This part hooks one flange of a vacuum joint and anchors the clamp's M10 x 1.5 stainless bolt, which screws into it. Measure from the bolt axis and from the plane where the sliding jaw touches this part.

- Sliding jaw: presses on that plane, 6.7 to 9.9 mm behind the axis, with 4.7 kN.
- Bolt: pulls 8 kN. Its end reaches 19.8 mm past the plane and must stay covered.
- Flange: rim edge 9.8 mm in front of the axis, back face 12.25 mm past the plane. Its groove is 5 mm wide, 2 mm deep and starts 2.5 mm inside the rim, which is 180 mm across or larger. The groove floor takes 3.3 kN and must be met 0.075 mm before the sliding jaw is.

Bakes reach 200 °C in clean areas, so no coatings. Limit: 25 g. We need 20,000 a year, with cheap tooling and one machining set-up.

The 25 g limit and the ban on coatings lead to bare aluminium 6061-T6. The shape is one section throughout, so it is extruded and sawn into 19 mm slices. That width lets a straight lip, 3.5 mm thick at its tip, enter the curved groove of a 180 mm rim.

The lip projects 2.4 mm, so it reaches the groove floor with the claw 0.4 mm clear of the flange. Its face is 10.175 mm from the inner face, which gives the 0.075 mm lead. One cutter skims both faces in one set-up, to hold that distance within 0.02 mm.

The claw is 7.7 mm thick: 3300 × 6.25 / (19 × 7.7² / 6) = about 110 MPa at the throat, against a yield of 240 MPa when cold. A 2 mm root radius eases the peak; the rim's edge leaves no room for a larger one.

At 200 °C the yield sinks with the hours baked, to about 100 MPa after 10,000 h. The claw as drawn therefore suits bakes that add up to some hundred hours, with the bolt's torque checked again, cold, after each. For years at 200 °C it is too thin: the body must then be 2 mm longer, which makes the claw 9.7 mm thick, with 3300 × 6.25 / (19 × 9.7² / 6) = about 69 MPa, and the part about 22 g.

The body is 20.3 mm long, which covers the bolt's end. The thread runs right through, so no chips stay in it.

The model, in build123d:

```python
"""Threaded jaw. The bolt's nut, tapped M10 right through."""

from math import radians, tan
from build123d import *

FLANGE_T = 12
GROOVE_DEPTH = 2  # claw groove, 5 wide, from 2.5 inside the rim
RING_WEB = 3.9
GRIP = 2 * (FLANGE_T - GROOVE_DEPTH) + RING_WEB  # between the groove floors
THREAD_D = 10  # the thread is drawn plain
JAW_L = 20.3
JAW_H = 27.5
JAW_W = 19
REAR_Y = 10.5
THROAT_Y = -9
HEEL_L = 3.4  # the sliding jaw's heel, which bears on this part
LIP_L = GROOVE_DEPTH + 0.4  # bears on the floor of the ISO-K claw groove, with the pocket clear of the rim
LIP_T = 3.5  # at its tip
LIP_FLANK = 10  # degrees; it clears the groove's outer wall
NIP = 0.15  # the lips bear so much before the heel; more would cock the jaws and bend the bolt
LIP_GAP = GRIP - NIP  # with the heel shut
SKIM = 0.3  # stock that the extrusion has on the lip and the fulcrum face
CLAW_R = 5
REAR_R = 2
POCKET_R = 2  # the claw's root: as large as the flange's rim allows
NOSE_R = 1.5
SKIM_R = 0.8  # edges that the skim takes part of
EDGE_R = 0.5
COUNTERSINK = 0.3  # a side, at both ends of the hole
TIP_Y = REAR_Y - JAW_H
LIP_X = (LIP_GAP - HEEL_L) / 2
LIP_Y = TIP_Y + LIP_T / 2
POCKET_X = LIP_X + LIP_L
CLAW = [
    (POCKET_X, THROAT_Y, POCKET_R),
    (POCKET_X, TIP_Y + LIP_T + LIP_L * tan(radians(LIP_FLANK)), EDGE_R),
    (LIP_X - SKIM, TIP_Y + LIP_T - SKIM * tan(radians(LIP_FLANK)), SKIM_R),
    (LIP_X - SKIM, TIP_Y, NOSE_R),
    (JAW_L, TIP_Y, CLAW_R),
    (JAW_L, REAR_Y, REAR_R),
]
THREADED_SECTION = CLAW + [(-SKIM, REAR_Y, SKIM_R), (-SKIM, THROAT_Y, SKIM_R)]


def bar_section(corners):
    """The section of a jaw's bar, as extruded."""
    with BuildSketch() as profile:
        Polygon(*[(x, y) for x, y, _ in corners], align=None)
        for x, y, radius in corners:
            fillet(profile.vertices().sort_by_distance((x, y, 0))[0], radius)
    return profile.sketch


corners = THREADED_SECTION
fulcrum_x = 0
hole_d = THREAD_D

with BuildPart() as block:
    extrude(bar_section(corners), amount=JAW_W / 2, both=True)
    with Locations((LIP_X - SKIM / 2, LIP_Y)):
        Box(SKIM, LIP_T, JAW_W, mode=Mode.SUBTRACT)
    split(bisect_by=Plane.YZ.offset(fulcrum_x))
    with Locations(Plane.YZ.offset(JAW_L), Plane.ZY):
        CounterSinkHole(hole_d / 2, hole_d / 2 + COUNTERSINK, counter_sink_angle=90)

result = block.part
```
